Both arms of a service robot hang on a box beam across the chest. Please design its floor, which joins the box to the spine. One per robot, 100 a year.

Origin: spine axis, at the floor's underside; x runs across the chest.

- Spine below: tube Ø58/Ø38, six M5 threads on Ø48 (first at 30° from x), two Ø3 dowels at (±24, 0).
- Shoulder plates on top, outer faces at x = ±117: M5 threads at (±111, ±33), Ø3 dowels at (±111, ±20).
- Side webs against y = ±42: M3 screws at x = ±12 and ±36, 4 above the underside.
- Circuit board on M3 studs at (±50, ±30); chest and back ribs hang on M4 screws at (±60, ±32).
- Cables come up the spine through a grommet for a Ø32 hole.

Two stretched, loaded arms put 74 N m about x into the spine joint. The arms' aim depends on this part's accuracy.

The brief describes a flat plate with many accurate holes. I cut the 234 × 84 outline and the Ø32 opening by laser from 6061, then drill, tap and ream on the mill. The edge threads are made in a jig.

The thickness is 8. It puts the webs' M3 threads at mid-height with 2.5 of metal above and below, and gives the M4 threads two diameters of length.

The worst spine screw sees 74,000 / (3 × 24) = about 1,030 N, small for an M5. The six Ø5.5 holes keep over 5 mm from the cable opening.

Clearance holes can't hold the arms' aim, so six reamed holes of Ø3.02 slip over the dowels of spine and shoulder plates. Corners are rounded to 3.

The model, in FreeCAD:

```python
"""Beam floor."""

import math
import FreeCAD as App
import Part
from FreeCAD import Vector

SHOULDER_X = 150
PITCH = {3: 0.5, 4: 0.7}
CLEAR = {5: 5.5}
REAMED = 0.02
DOWEL = 3

FLANGE = 5
LONG = 28  # the reducer
SEAT = -LONG - FLANGE  # the face that a link carries

SPINE_D = 58
SPINE_BORE = 38
BEAM_FLOOR = 8
BEAM_HALF = 42
SHOULDER_PLATE = 12
BEAM_X = SHOULDER_X + SEAT
BEAM_HOLES = [(x * (BEAM_X - SHOULDER_PLATE / 2), y) for x in (-1, 1) for y in (-33, 33)]
BEAM_DOWELS, SPINE_CIRCLE = [(x, math.copysign(20, y)) for x, y in BEAM_HOLES], (SPINE_D + SPINE_BORE) / 2
WEB_FOOT = (-36, -12, 12, 36)
RIB_HOLES = (60, 32)
HUB_HOLES = [(x, y) for x in (-50, 50) for y in (-30, 30)]
TRUNK_HOLE = 32


def bore(shape, d, start, way, deep):
    return shape.cut(Part.makeCylinder(d / 2, deep, start, way))


def tapped(shape, m, start, way, deep, blind=True):
    """A thread, with its core hole three pitches deeper if it is blind."""
    shape = bore(shape, m, start, way, deep)
    if blind:
        shape = bore(shape, m - PITCH[m], start, way, deep + 3 * PITCH[m])
    return shape


def round_about(d, count, first=0):
    """Points evenly spaced on a circle."""
    return [(d / 2 * math.cos(a), d / 2 * math.sin(a)) for a in (math.radians(first + k * 360 / count) for k in range(count))]


Z = Vector(0, 0, 1)


def spine_holes():
    return round_about(SPINE_CIRCLE, 6, 30)


def spine_dowels():
    return round_about(SPINE_CIRCLE, 2)


def rib_holes(side):
    return [(x * RIB_HOLES[0], side * RIB_HOLES[1]) for x in (-1, 1)]


def make_beam_floor():
    plate = Part.makeBox(2 * BEAM_X, 2 * BEAM_HALF, BEAM_FLOOR, Vector(-BEAM_X, -BEAM_HALF, 0))
    corners = [e for e in plate.Edges if abs(e.CenterOfMass.z - BEAM_FLOOR / 2) < 1e-6]
    plate = plate.makeFillet(3, corners)
    plate = bore(plate, TRUNK_HOLE, Vector(0, 0, 0), Z, BEAM_FLOOR)
    for x, y in BEAM_HOLES + spine_holes():
        plate = bore(plate, CLEAR[5], Vector(x, y, 0), Z, BEAM_FLOOR)
    for m, holes in ((4, rib_holes(1) + rib_holes(-1)), (3, HUB_HOLES)):
        for x, y in holes:
            plate = tapped(plate, m, Vector(x, y, 0), Z, BEAM_FLOOR, False)
    for x, y in BEAM_DOWELS + spine_dowels():
        plate = bore(plate, DOWEL + REAMED, Vector(x, y, 0), Z, BEAM_FLOOR)
    for x, k in ((x, k) for x in WEB_FOOT for k in (-1, 1)):
        plate = tapped(plate, 3, Vector(x, k * BEAM_HALF, BEAM_FLOOR / 2), Vector(0, -k, 0), 8)
    return plate


result = make_beam_floor()
Part.show(result)
```
